A vertical ram slides between two side plates that stand forward from a carriage's back plate. This is the right one. Datum: the middle of its rear edge; distances forward and up.

- Rear edge: meets the back plate, with M10 screws at ±35, ±105 and ±175 mm and 8 mm dowels at ±140 mm.
- Inner face: two rail blocks, centred 147 mm forward at ±150 mm, each held by four M8 screws on a 40 mm square, driven from outside.
- Top edge, 210 mm up: a rubber buffer with an M10 stud, 147 mm forward.
- Two M12 x 1 switches, 235 mm forward at ±40 mm.
- An M20 screw, 200 mm forward at mid-height, that can hold the 5 kN ram.
- A cover's front sheet lies 323 mm forward.
- An overrun presses each block sideways with about 30 kN. The ram ties both side plates together.
- 12 a year.

Sideways bending at the rear edge sets the thickness. The ram ties the two plates, but can't make them bend in an S: each block would have to pass on 2.2 kN m about its rail, and a size 30 block bears only about 0.7. So the root is taken to see the whole moment: 30 kN x 147 mm = 4.4 kN m. A foot 50 mm thick takes it over the rear 35 mm. In front of the foot 30 kN x 112 mm = 3.4 kN m is left. Over half the height, 210 mm of 25 mm plate, that gives about 155 MPa, under the 215 MPa yield of S235 from plate over 40 mm thick. A 6 mm radius eases the step.

The screws set the foot. A plain 25 mm edge takes M10 threads, but on a 12.5 mm lever three screws then pull about 118 kN each, nearly twice the 63 kN at which grade 12.9 yields: an overrun can tear such a cheek off. So the foot has its extra 25 mm on the outside, and takes a second row of six M10 screws 25 mm outside the first. On a 37.5 mm lever the three farther screws then pull about 39 kN each: to be tested. The back plate's designer is asked for six more 11 mm holes to match, and the left cheek's designer for the same foot.

The blocks need a flat face, but milling the outside down to 25 mm in front of the foot can bow the plate. So it starts as 55 mm S235 plate, and its inner face is ground after that milling. Edges and counterbores are milled and the holes drilled in a jig. The dowel holes are reamed together with the back plate, which fixes the cheek's place for good, and the part is blackened.

Counterbores sink the M8 heads into the outer face. The plate reaches 290 mm forward. Its front corners carry nothing and are cut off by 95 x 125 mm.

The part in build123d (millimetres):

```python
"""Right cheek. At its rear edge, the middle of the 25 mm plate, without the foot's extra thickness, lies at x = 0, y = -140, z = 0; forward is -y, up is +z, and the outer face looks along +x."""

from types import SimpleNamespace as Sizes
from build123d import *

PITCH = {4: 0.7, 5: 0.8, 6: 1, 8: 1.25, 10: 1.5, 12: 1.75, 16: 2, 20: 2.5}  # ISO 261
CORE = {4: 3.3, 5: 4.2, 6: 5, 8: 6.8, 10: 8.5, 12: 10.2, 16: 14, 20: 17.5}
CLEAR = {4: 4.5, 5: 5.5, 6: 6.6, 8: 9, 10: 11, 12: 13.5, 27: 30}  # ISO 273
SINK = {6: (11, 7), 8: (15, 12), 10: (18, 11)}  # counterbores: diameter, depth
NUT = Sizes(d=20, flats=30, h=18)  # ISO 4032
DOWEL = Sizes(d=8, length=30, deep=15)  # ISO 2338
RAIL30 = Sizes(w=28, h=26, waist=20.5, pitch=80, screw=8, hole=9, head=14, sink=12, top=45, gap=6, block_w=60, block_l=97.4, steel_l=70, holes=40, deep=10, kg_m=4.47)
BLOCK_SPACER = 3  # between each size 30 block and its plate
BUFFER = Sizes(d=50, h=40, screw=10, stud=13)
SENSOR = Sizes(d=12, length=72, flats=17, nut=4, gap=2)  # IEC 60947-5-2, M12 x 1
BEAM = Sizes(w=200, h=300, wall=8, length=6000, y=-310)
X_RAIL = Sizes(length=5000, y=-40, seat_w=50, seat_t=12, blocks=400)
PLATE_T = 25
COVER = Sizes(w=660, front=-465, back=-117, low=-262, high=278, t=1.5, r=6, ear=35, ear_z=250, ear_tip=6, roof=-170, screw_z=(-180, -110, 110, 180), slot=(-90, 65))
BACK = Sizes(w=COVER.w - 2 * COVER.t, h=BEAM.h + 2 * (X_RAIL.seat_t + RAIL30.top + BLOCK_SPACER), y=-140, window=(230, 280), screw_x=(45, 130, 215), dowel_x=265)
CHEEK = Sizes(front=-430, cut=(95, 125), screw_z=(35, 105, 175), dowel_z=140, sensor_z=40)
CHEEK_FOOT = Sizes(t=50, d=35, row=25, r=6)  # the thicker rear; row: from the first row of screws out to the second
LOCK_SCREW = Sizes(y=-10, length=80, back=2, lug=(45, 25, 60))  # wound 39 in under the ram's lug, it holds the ram for service
RAM = Sizes(w=200, d=150, wall=6, y=-330, z=2520)
Z_RAIL = Sizes(length=1800, y=43, seat_w=44, seat_t=12, start=30, blocks=300)
Z_CAM_Y = -45
PX = (1, 0, 0)
PY = (0, 1, 0)
PZ = (0, 0, 1)
BELOW = (Align.CENTER, Align.CENTER, Align.MAX)
BOTH = (1, -1)


def grid(dx, dy, x=0, y=0):
    return [(x + i * dx / 2, y + j * dy / 2) for i in BOTH for j in BOTH]


def facing(points, way):
    """A place at each point, with its z axis along way."""
    return [Plane(point, z_dir=way).location for point in points]


Z_BLOCK_SCREWS = [p for s in BOTH for p in grid(RAIL30.holes, RAIL30.holes, RAM.y + Z_RAIL.y, s * Z_RAIL.blocks / 2)]
CHEEK_SCREW_Z = [s * z for z in CHEEK.screw_z for s in BOTH]


def drill(points, out, d, depth):
    """Holes from points on a face that looks along out."""
    with Locations(*facing(points, out)):
        Cylinder(d / 2, depth, align=BELOW, mode=Mode.SUBTRACT)


def tap_blind(points, out, d, depth):
    drill(points, out, d, depth)
    drill(points, out, CORE[d], depth + 3 * PITCH[d])


def counterbore(points, out, screw, depth):
    drill(points, out, CLEAR[screw], depth)
    drill(points, out, *SINK[screw])


def outline(plane, *corners):
    """A closed polygon, wound so that it extrudes along the plane's normal."""
    area = sum(a[0] * b[1] - a[1] * b[0] for a, b in zip(corners, corners[1:] + corners[:1]))
    with BuildSketch(plane) as shape:
        Polygon(*(corners if area > 0 else corners[::-1]), align=None)
    return shape.sketch


def cheek_body(side):
    """The plate that carries two lift blocks; its outer face looks along side."""
    high, (cut_y, cut_z) = BACK.h / 2, CHEEK.cut
    half = [(BACK.y, high), (CHEEK.front + cut_y, high), (CHEEK.front, high - cut_z)]
    extrude(outline(Plane.YZ, *half, *[(y, -z) for y, z in half[::-1]]), PLATE_T / 2, both=True)
    with Locations((side * (CHEEK_FOOT.t - PLATE_T) / 2, BACK.y)):
        Box(CHEEK_FOOT.t, CHEEK_FOOT.d, BACK.h, align=(Align.CENTER, Align.MAX, Align.CENTER))
    counterbore([(side * PLATE_T / 2, y, z) for y, z in Z_BLOCK_SCREWS], (side, 0, 0), RAIL30.screw, PLATE_T)
    tap_blind([(side * x, BACK.y, z) for x in (0, CHEEK_FOOT.row) for z in CHEEK_SCREW_Z], PY, 10, 24)
    drill([(0, BACK.y, s * CHEEK.dowel_z) for s in BOTH], PY, DOWEL.d, DOWEL.deep + 2)
    tap_blind([(0, RAM.y + Z_RAIL.y, high)], PZ, BUFFER.screw, BUFFER.stud + 3)


with BuildPart() as plate:
    cheek_body(1)
    fillet(plate.edges().filter_by(Axis.Z).group_by(Axis.Y)[-2].group_by(Axis.X)[-2], CHEEK_FOOT.r)  # the inner corner of the foot's step
    drill([(PLATE_T / 2, RAM.y + Z_CAM_Y, s * CHEEK.sensor_z) for s in BOTH], PX, SENSOR.d, PLATE_T)
    drill([(PLATE_T / 2, RAM.y + LOCK_SCREW.y, 0)], PX, NUT.d, PLATE_T)

result = plate.part
```
